This is the front half of an indoor reception robot's body; it hides the frame, and carries a chest panel and three sensors but no leaning visitor. With x from the middle, y backward from the base's centre and z from the floor, it ends just above a ledge at z 105 round a 314 mm lip, and screws to frame tabs at x ±45, y −136, z 126 and x ±68, y −61, z 545, which may be 0.5 mm out of place and have 5.5 mm holes below and M4 nuts above. It meets the rear half at the sides, ends under a cowl on a plane through y 82, z 690 falling 19° forward, clears 38 mm arm hubs at y 74, z 606, lets a 93 mm square screen block through at z 582, takes the panel's 6.6 mm posts at x ±52, z 470 and x ±42, z 358, and seats sensors at z 436 (screws 80 apart), 378 (16 mm barrel) and 320 (screws 108 apart), and holds the glued windows that fill the panel's 62 x 6 mm opening at z 436 and its 90 x 19 mm one at z 320; 1,000 a year.

A large curved cover with this many seats, 1,000 times a year, is an injection moulding, here in ABS with a 3.5 mm wall. The body parts at its sides, so the shell leaves the mould straight forward with 1.5° of draft. A level lower edge would lie along the pull and have no draft over its depth of 164 mm, so it rises forward by 0.5°, which is 1.4 mm. Its gap over the ledge grows from 1 mm at the sides to 2.4 mm in front, where the lip behind it, which ends at z 109, still overlaps the shell by 1.6 mm. The arm holes are half notches that open into the seam and need no slides.

A 1.6 mm tongue reaches 5 mm past the seam to line up with the rear half. The upper screw holes are 5.5 mm for M4, so the shell can float 0.75 mm to suit the tabs. At the foot, bosses take 4.2 mm tapping screws from inside.

The panel lies in a recess 1 mm deep, and its posts stand in four 7.4 mm wells with 2.5 mm floors, which keeps the screws out of sight. The screen's block passes a 100 x 98 mm window. The plastic enters where the 16 mm sensor hole is drilled later, so no gate mark remains.

CAD program (build123d, mm):

```python
"""Front shell."""

import math
from functools import cache
from build123d import *

CLEAR_M3 = 3.4
CLEAR_M4 = 4.5
PILOT_29 = 2.3
PILOT_42 = 3.4
WELL_M4 = 11
FLOAT_M4 = 5.5
WALL = 3
FOOT_SCREW_Z = 126
FRONT_FOOT = (45, -136)
BODY_ROWS = [(84, 167, -164, 3, 170), (106, 164, -164, 0, 164), (180, 152, -167, -10, 144), (250, 142, -169, -14, 130), (320, 135, -167, -12, 128),
             (390, 130, -156, -2, 135), (460, 128, -136, 18, 148), (530, 128, -108, 46, 164), (606, 130, -77, 74, 184), (680, 135, -48, 84, 208),
             (770, 143, -16, 86, 244)]
FRONT = -1
BODY_WALL, BODY_Z = 3.5, 106
EDGE_DRAFT = 0.5  # degrees by which the lower edge rises away from the seam, to leave the mould
SEAM = 0.75
BODY_LAP = 5
RIM_Y, RIM_Z, RIM_SLOPE = 82, 690, 19  # the slanted top of the body
SHIELD_TIP, SHIELD_TOP = 262, 520
SHIELD = [(32, 271), (52, 300), (64, 332), (72, 365), (80, 410), (85, 460), (87, SHIELD_TOP)]  # half width, z
SHIELD_RECESS = 1
SHIELD_SCREWS = [(-52, 470), (52, 470), (-42, 358), (42, 358)]
SLOT, SONAR, WINDOW = (62, 6, 436), (16, 378), (90, 19, 320)  # openings in the chest panel: width, height and z, or diameter and z of the round one
SLOT_SCREWS = 80
CAMERA_SCREWS = 108
TOP_SCREW_Z = 545
FRONT_TAB = (68, -61)
SHOULDER_Y = 74
SHOULDER_Z = 606
HUB_D = 38
X = Vector(1, 0, 0)
Y = Vector(0, 1, 0)


def polar(radius, degrees):
    return radius * math.cos(math.radians(degrees)), radius * math.sin(math.radians(degrees))


def pair(x, *rest):
    return [(-x, *rest), (x, *rest)]


def across_y(y):
    """The plane at y on which sketches have their x and z; it extrudes toward -y."""
    return Plane.XZ.offset(-y)


def cone(at, way, d, length, draft=0.0):
    """A pin that starts at a point with diameter d and widens by its draft along way."""
    plane = Plane(at, z_dir=way)
    return Solid.make_cone(d / 2, d / 2 + length * math.tan(math.radians(draft)), length, plane) if draft else Solid.make_cylinder(d / 2, length, plane)


def smooth(rows, count):
    """Rows at even steps on fair curves through the given ones."""
    steps = [math.dist(a, b) for a, b in zip(rows, rows[1:])]
    rates = [[(v - u) / h for u, v in zip(a, b)] for a, b, h in zip(rows, rows[1:], steps)]
    inner = [[2 * p * q / (p + q) if p * q > 0 else 0 for p, q in zip(a, b)] for a, b in zip(rates, rates[1:])]
    slopes, out = [rates[0], *inner, rates[-1]], []
    for i in range(count):
        s, k = i * sum(steps) / (count - 1), 0
        while k < len(steps) - 1 and s > steps[k]:
            s, k = s - steps[k], k + 1
        t, h = s / steps[k], steps[k]
        out.append([(1 + 2 * t) * (1 - t) ** 2 * a + t * (1 - t) ** 2 * h * p + t * t * (3 - 2 * t) * b + t * t * (t - 1) * h * q
                    for a, b, p, q in zip(rows[k], rows[k + 1], slopes[k], slopes[k + 1])])
    return out


def slopes_of(rows, k):
    before, after = rows[max(k - 1, 0)], rows[min(k + 1, len(rows) - 1)]
    return [(b - a) / (after[0] - before[0]) for a, b in zip(before, after)]


@cache
def body_rows():
    return smooth(BODY_ROWS, 30)


def body_at(z):
    """Half width, front, seam and rear at a height."""
    rows = smooth(BODY_ROWS, 120)
    a, b = next((a, b) for a, b in zip(rows, rows[1:]) if b[0] >= z)
    return [u + (v - u) * (z - a[0]) / (b[0] - a[0]) for u, v in zip(a[1:], b[1:])]


def skin_y(side, x, z):
    half, front, seam, rear = body_at(z)
    return round(seam + ((front, rear)[side > 0] - seam) * math.sqrt(1 - (x / half) ** 2))


def seam_point(k, side, hand, inset, depth):
    """A point of row k at the side seam: so far inside the skin, and so deep toward that side's shell."""
    z, half, _, seam, _ = body_rows()[k]
    return Vector(hand * (half - inset), seam + side * depth, z)


def flank(k, side, inset, depth=SEAM):
    """Row k of one shell, so far inside the skin, its ends so deep behind the seam; it leaves the seam with 1.5 degrees of draft."""
    row, column = body_rows()[k], (2, 4)[side > 0]
    start = seam_point(k, side, 1, inset, SEAM)
    reach = abs(row[column] - start.Y) - inset * math.hypot(1, slopes_of(body_rows(), k)[column])
    lean, first = reach * math.tan(math.radians(1.5)), math.asin((depth - SEAM) / reach)
    step = (math.pi - 2 * first) / 12
    points = [Vector((start.X - lean * math.sin(a)) * math.cos(a), start.Y + side * reach * math.sin(a), start.Z) for a in (first + i * step for i in range(13))]
    ends = [Vector(-lean - start.X * math.sin(first), way * side * reach * math.cos(first), 0) * step for way in (1, -1)]
    return Edge.make_spline(points, ends, parameters=list(range(13)), scale=False)


@cache
def half_body(side, inset):
    """All that lies so far inside the skin, on one side of the seam."""
    curves = [flank(k, side, inset) for k in range(len(body_rows()))]
    return Solid.make_loft([Wire([c, Edge.make_line(c @ 1, c @ 0)]) for c in curves])


def rim_plane(rise=0.0):
    return Plane((0, RIM_Y, RIM_Z + rise), x_dir=X, z_dir=(0, *polar(1, 90 + RIM_SLOPE)))


def rim_z(y):
    return RIM_Z + (y - RIM_Y) * math.tan(math.radians(RIM_SLOPE))


def half_shell(side):
    """The wall of one body shell, with the tongue (front) or rebate (rear) of the lap seam."""
    lap = [(1.8, SEAM), (1.86, -BODY_LAP), (BODY_WALL - 0.06, -BODY_LAP)] if side == FRONT else [(1.6, SEAM), (1.7, BODY_LAP + 2 * SEAM)]
    sections = []
    for k in range(len(body_rows())):
        outer, inner = flank(k, side, 0), flank(k, side, BODY_WALL, SEAM if side == FRONT else BODY_LAP + 2 * SEAM)
        left = [outer @ 1, *(seam_point(k, side, -1, *p) for p in lap), inner @ 1]
        right = [inner @ 0, *(seam_point(k, side, 1, *p) for p in lap[::-1]), outer @ 0]
        sections.append(Wire([outer, *(Edge.make_line(a, b) for a, b in zip(left, left[1:])), inner, *(Edge.make_line(a, b) for a, b in zip(right, right[1:]))]))
    with BuildPart() as shell:
        add(Solid.make_loft(sections))
        split(bisect_by=Plane((0, 0, BODY_Z), x_dir=X, z_dir=(0, *polar(1, 90 + side * EDGE_DRAFT))), keep=Keep.TOP)
        split(bisect_by=rim_plane(), keep=Keep.BOTTOM)
    return shell.part


def shield(grow=0.0):
    """The chest panel's outline, drawn through the front of the body."""
    with BuildPart() as prism:
        with BuildSketch(across_y(-40)):
            with BuildLine():
                right = [(x + grow, z + grow * (z == SHIELD_TOP)) for x, z in SHIELD]
                Spline(*[(-x, z) for x, z in right[::-1]], (0, SHIELD_TIP - grow), *right)
                Line(*pair(*right[-1]))
            make_face()
        extrude(amount=150, dir=-Y)
    return prism.part


def opening(width, height, z, grow=0.0):
    """A round-ended opening, drawn through the front of the body."""
    with BuildPart() as prism:
        with BuildSketch(across_y(-100)):
            with Locations((0, z)):
                SlotOverall(width + 2 * grow, height + 2 * grow)
        extrude(amount=90)
    return prism.part


def screw_well(at, way, floor, d=WELL_M4, hole=CLEAR_M4, length=34):
    """A sunk screw seat in a shell, its floor's inner face at a point: the tube, and what is cut from it."""
    at = Vector(at)
    return cone(at, way, d + 4.4, length, 1), [cone(at + way * floor, way, d, length, 1), cone(at - way, way, hole, floor + 2)]


def screw_boss(at, way, pilot=PILOT_29, depth=9, length=30):
    """A boss for a tapping screw, from its free end toward the wall: the post, and its core hole."""
    return cone(at, way, 2 * pilot + 2, length, 0.7), [cone(at, way, pilot + 0.1, depth, -0.55)]


def front_wells():
    wells = [screw_well((x, y, TOP_SCREW_Z), -Y, WALL, hole=FLOAT_M4) for x, y in pair(*FRONT_TAB)]
    return wells + [screw_well((x, shield_seat(x, z) + 2.5, z), -Y, 2.5, 7.4, CLEAR_M3) for x, z in SHIELD_SCREWS]


def shield_seat(x, z):
    return skin_y(FRONT, x, z) + 11


def sensor_seat(pitch, z):
    return skin_y(FRONT, pitch / 2, z) + 13


def shoulder_notch(side):
    """One shell's half of the hole round the arm's hub; it opens toward the seam."""
    r = HUB_D / 2 + 2
    with BuildPart() as notch:
        with BuildSketch(Plane.YZ.shift_origin((0, SHOULDER_Y, SHOULDER_Z))):
            Circle(r)
            (x, y), flare = polar(r, 90 - 2 * side), 20 * math.tan(math.radians(2))
            Polygon(*[(x, y), (x - 20 * side, y + flare), (x - 20 * side, -y - flare), (x, -y)][::side], align=None)
        extrude(amount=150, both=True)
    return notch.part


@cache
def front_moulding():
    bosses = [screw_boss((x, y, FOOT_SCREW_Z), -Y, PILOT_42, 17) for x, y in pair(*FRONT_FOOT)]
    bosses += [screw_boss((x, sensor_seat(pitch, z), z), -Y) for pitch, z in ((SLOT_SCREWS, SLOT[2]), (CAMERA_SCREWS, WINDOW[2])) for x, in pair(pitch / 2)]
    with BuildPart() as inside:
        add([post for post, _ in bosses + front_wells()])
        add(half_body(FRONT, 2.4), mode=Mode.INTERSECT)
    with BuildPart() as recess:
        add(shield(0.4))
        add(half_body(FRONT, SHIELD_RECESS), mode=Mode.SUBTRACT)
    with BuildPart() as shell:
        add(half_shell(FRONT))
        split(bisect_by=Plane((0, RIM_Y + 1, rim_z(RIM_Y + 1)), z_dir=(0, *polar(1, 85))), keep=Keep.BOTTOM)  # the tongue ends under the rim
        add(inside.part)
        add(recess.part, mode=Mode.SUBTRACT)
        with BuildSketch(across_y(-40)):
            with Locations((0, 582)):
                RectangleRounded(100, 98, 5)  # the screen's back passes here
        extrude(amount=150, mode=Mode.SUBTRACT)
        holes = [cut for _, cuts in bosses + front_wells() for cut in cuts]
        add([*holes, opening(*SLOT, -1.5), opening(*WINDOW, -2.5), shoulder_notch(FRONT)], mode=Mode.SUBTRACT)
    return shell.part


def sonar_hole():
    return cone((0, -100, SONAR[1]), -Y, SONAR[0], 90)


@cache
def make_front_shell():
    with BuildPart() as shell:
        add(front_moulding())
        add(sonar_hole(), mode=Mode.SUBTRACT)
    return shell.part


result = make_front_shell()
```
